- Soft end of a quadcopter's landing leg: it cushions landings and keeps the craft from sliding on a table.
- Datum: the ground, under the middle of the leg's peg.
- The peg is 7 × 5 mm with 1.5 mm corners, its long side pointing outboard. It ends 3 mm above the ground.
- The leg's shoulder is 9 mm above the ground. There the leg reaches 6 mm inboard and 5 mm outboard, and is 9.2 mm wide.
- The leg leans outward as it comes down.
- Load: 25 N in a hard landing on all four, 100 N if one foot takes it all.
- It must stay on in flight, yet be replaceable by hand.
- Grass, grit and sun; 200,000 a year.

A thermoplastic elastomer cushions, grips and stretches over the peg, and it is moulded like the hard plastics, with no cure to wait for, though so thick a part cools more slowly.

The socket is 6.6 × 4.6 mm, so it is stretched 0.2 mm on each side. Halfway up, a 1 mm high ring stands in another 0.25 mm and grips harder. No glue is needed, and a worn foot pulls off.

At the top the foot is an ellipse, 0.1 to 0.3 mm beyond the leg at its ends and sides. The leg's blunt inboard corners stand about 0.3 mm past it, which does no harm. Below, it swells to 17.6 mm across and shifts 3 mm outboard, carrying on the leg's lean and widening the stance. About 160 mm² of sole meets the ground, so 100 N on one foot gives 0.6 MPa. The peg's end keeps 3 mm of rubber under it. A hollow, 3.5 mm deep, opens the thick outboard side of the sole, which would otherwise cool slowly and sink. The flanks beside the peg, about 6 mm thick, would do so too, so each has a hollow of its own, 5 × 1.5 mm at its top, 3.5 mm deep and drafted like the first, centred 2 mm outboard of the peg's middle and 5.2 mm to the side. The thickest rubber left, above and between the hollows, has room for a ball of about 4 mm, where the solid flanks would hold one of nearly 6 mm.

The part in build123d (millimetres):

```python
"""Foot."""

import math
from build123d import *

DRAFT = 0.6  # degrees, for the socket
LEG = [(9, 116, 127, 4.6), (20, 112.8, 124, 5), (40, 105.3, 116.5, 5.6), (60, 94.7, 107.3, 6.1), (76, 82, 97.5, 6.4), (87, 69, 90, 6.6),
       (93, 61, 86, 6.7), (99, 56.5, 82, 6.75), (105, 54.8, 77.5, 6.8), (111, 54, 72, 6.85)]
ANKLE = LEG[0][0]
FOOT_PEG = (122, 7, 5, 6)  # u (outward from the craft's centre), length, width, depth
FOOT_STRETCH, FOOT_RING = 0.4, 0.25
FOOT = [(0, 125, 8.1, 8.1), (2, 125, 8.8, 8.8), (4.5, 124, 7.8, 7.6), (7, 122.3, 6.2, 5.5), (ANKLE, 121.6, 5.7, 4.9)]  # z, u, half length, half width


def level(z, toward=1):
    return Plane((0, 0, z), x_dir=(1, 0, 0), z_dir=(0, 0, math.copysign(1, toward)))


def taper(length, width, tip, root, corner=0.0, angle=DRAFT):
    """A rib, pad or core along z, of that size at its tip and drafted toward its root."""
    with BuildPart() as feature:
        with BuildSketch(level(tip, root - tip)):
            if 2 * corner == width:
                SlotOverall(length, width)
            elif corner:
                RectangleRounded(length, width, corner)
            else:
                Rectangle(length, width)
        extrude(amount=abs(root - tip))
        draft(feature.faces().sort_by(Axis.Z)[1:-1], level(tip, tip - root), angle)
    return feature.part


peg_u, length, width, depth = FOOT_PEG
with BuildPart() as foot:
    for z, u, half_length, half_width in FOOT:
        with BuildSketch(level(z)):
            with Locations((u - peg_u, 0)):
                Ellipse(half_length + 0.01, half_width)
    loft()
    add(taper(length - FOOT_STRETCH, width - FOOT_STRETCH, ANKLE - depth, ANKLE, 1.3), mode=Mode.SUBTRACT)
    with BuildSketch(level(ANKLE - depth / 2)):  # a ring that grips the peg
        RectangleRounded(length, width, 1.5)
        offset(amount=-FOOT_STRETCH / 2 - FOOT_RING, mode=Mode.SUBTRACT)
    extrude(amount=0.5, both=True)
    with Locations((FOOT[0][1] - peg_u + 4.2, 0)):  # a hollow in the sole
        add(taper(3, 7, 3.5, 0, 1.2, 5), mode=Mode.SUBTRACT)
    with Locations((2, 5.2), (2, -5.2)):  # and one in each flank, which would else sink
        add(taper(5, 1.5, 3.5, 0, 0.6, 5), mode=Mode.SUBTRACT)

result = foot.part
```
